- Lifts one corner of a quadcopter, turning anticlockwise seen from above.
- Diameter 330 mm (13 inch). Duty: 62 N of thrust at 11,000 rpm from a motor that gives 1.38 N m at most.
- It sits on the motor's 18 mm seat, whose shallow radial grooves bite into the hub for drive.
- A 5.98 mm stud centres it and stands 23 mm above the seat. An M6 locknut, 8 mm high with a 14 mm flange, clamps it, and 2 mm of stud must show above the nut.
- The arm and its lead guard lie at least 34 mm below the seat.
- Low vibration matters, since gyros and a camera share the frame.
- Outdoors, in dry and damp air. 4,000 a year.

Twisted blades at 4,000 a year call for a mould, and glass-filled nylon, PA6-GF30, gives stiffness with some toughness. Three blades share the 62 N. Each is widest, 31 mm, at a third of the radius and thins toward the tip; pitch is about 180 mm at mid-span and eases to about 160 near the tip. The torque should be about 1.35 N m, to be proved on a thrust stand.

The roots work hardest, at an estimated 40 MPa against about 100 for damp nylon. They are over 5 mm thick and blend into the hub with a 1.2 mm radius.

The hub is 13 mm high, which leaves the stud exactly its 8 mm nut and 2 mm of thread. It is 24 mm across and widest at mid-height, so it draws from both mould halves. Six tapered pockets from below keep thick nylon from sinking, with a rib left behind each blade. The 6 mm bore is reamed after moulding, because running true depends on it. Blade edges are 0.9 mm, thick enough to fill.

CAD program (CadQuery, mm):

```python
"""Propeller CCW. It lifts when it turns anticlockwise, seen from above. At full thrust its roots bear 40 MPa, and the moist nylon breaks at 100."""

import math
import cadquery as cq

STUD_D = 6
HUB_D, HUB_H, HUB_BORE, DRAFT = 24, 13, STUD_D, 1  # the reamed H7 bore centres it on the stud
HUB_CORES, HUB_CORE_D, HUB_CORE_R, HUB_CORE_DEPTH = 6, 4.8, 7.4, 10.5
ROOT_R, HUB_BULGE = 1.2, 0.25  # the blades blend into a hub that is widest at the parting, for draft both ways
BLADES, CAMBER, EDGE_T = 3, 0.03, 0.9  # edges 0.9 thick
BLADE = [  # radius; leading edge across, height; trailing edge across, height; thickness
    (6, 7.4, 8.6, -7.8, 5.4, 5.4), (13, 8.8, 10.1, -8.8, 4.4, 5.1), (22, 11.2, 12.1, -10.4, 3, 4.3), (36, 13, 14.3, -13, 1.6, 3.5),
    (55, 13, 14, -15.5, 1.8, 3), (80, 12, 12.3, -13.8, 3, 2.6), (110, 10.8, 10.2, -11, 4.5, 2.1), (136, 9, 9, -8.5, 5.6, 1.8),
    (152, 7.2, 8.7, -6.8, 6.3, 1.5), (160, 5.8, 8.6, -5.5, 6.8, 1.4), (163.5, 4.3, 8.4, -4, 7.1, 1.3), (165, 2.5, 8.3, -2.2, 7.5, 1.2)]


def blade_lines(row):
    """Points of the upper and the lower side at one radius, from the leading edge to the trailing edge."""
    y0, z0, y1, z1, thick = row[1:]
    chord = math.hypot(y1 - y0, z1 - z0)
    upper, lower = [], []
    for u in (0, 0.04, 0.12, 0.3, 0.5, 0.75, 1):
        middle = z0 + (z1 - z0) * u + 4 * CAMBER * chord * u * (1 - u)
        half = (EDGE_T + (thick * chord / (y0 - y1) - EDGE_T) * 2.6 * math.sqrt(u) * (1 - u)) / 2
        upper.append((y0 + (y1 - y0) * u, middle + half))
        lower.append((y0 + (y1 - y0) * u, middle - half))
    return upper, lower


def blade_section(row):
    upper, lower = blade_lines(row)
    return (
        cq.Workplane("YZ", origin=(row[0], 0, 0))
        .spline(upper)
        .lineTo(*lower[-1])
        .spline(lower[::-1])
        .close()
        .val()
    )


# After reaming it is balanced to G6.3 by scraping the heavy blade's underside; the scrape is left out
r, sections = HUB_D / 2, [blade_section(row) for row in BLADE]
blade = cq.Workplane(obj=cq.Solid.makeLoft(sections))

prop = (
    cq.Workplane("XZ")
    .moveTo(HUB_BULGE - r, 0)
    .threePointArc((-r, HUB_H / 2), (HUB_BULGE - r, HUB_H))
    .lineTo(0, HUB_H)
    .lineTo(0, 0)
    .close()
    .revolve(360, (0, 0), (0, 1))
)
for i in range(BLADES):
    prop = prop.union(blade.rotate((0, 0, 0), (0, 0, 1), i * 360 / BLADES))

roots = prop.edges("%BSPLINE").filter(lambda e: math.hypot(e.positionAt(0.5).x, e.positionAt(0.5).y) < r + 0.1)
prop = roots.filter(lambda e: e.Length() > 2 * EDGE_T).fillet(ROOT_R)

bore = cq.Workplane("XY").circle(HUB_BORE / 2).extrude(HUB_H)
cores = (
    cq.Workplane("XY")
    .polarArray(HUB_CORE_R, 180 / HUB_CORES, 360, HUB_CORES)  # a rib stands behind each blade
    .circle(HUB_CORE_D / 2)
    .extrude(HUB_CORE_DEPTH, taper=DRAFT)
)

result = prop.cut(bore).cut(cores)
```
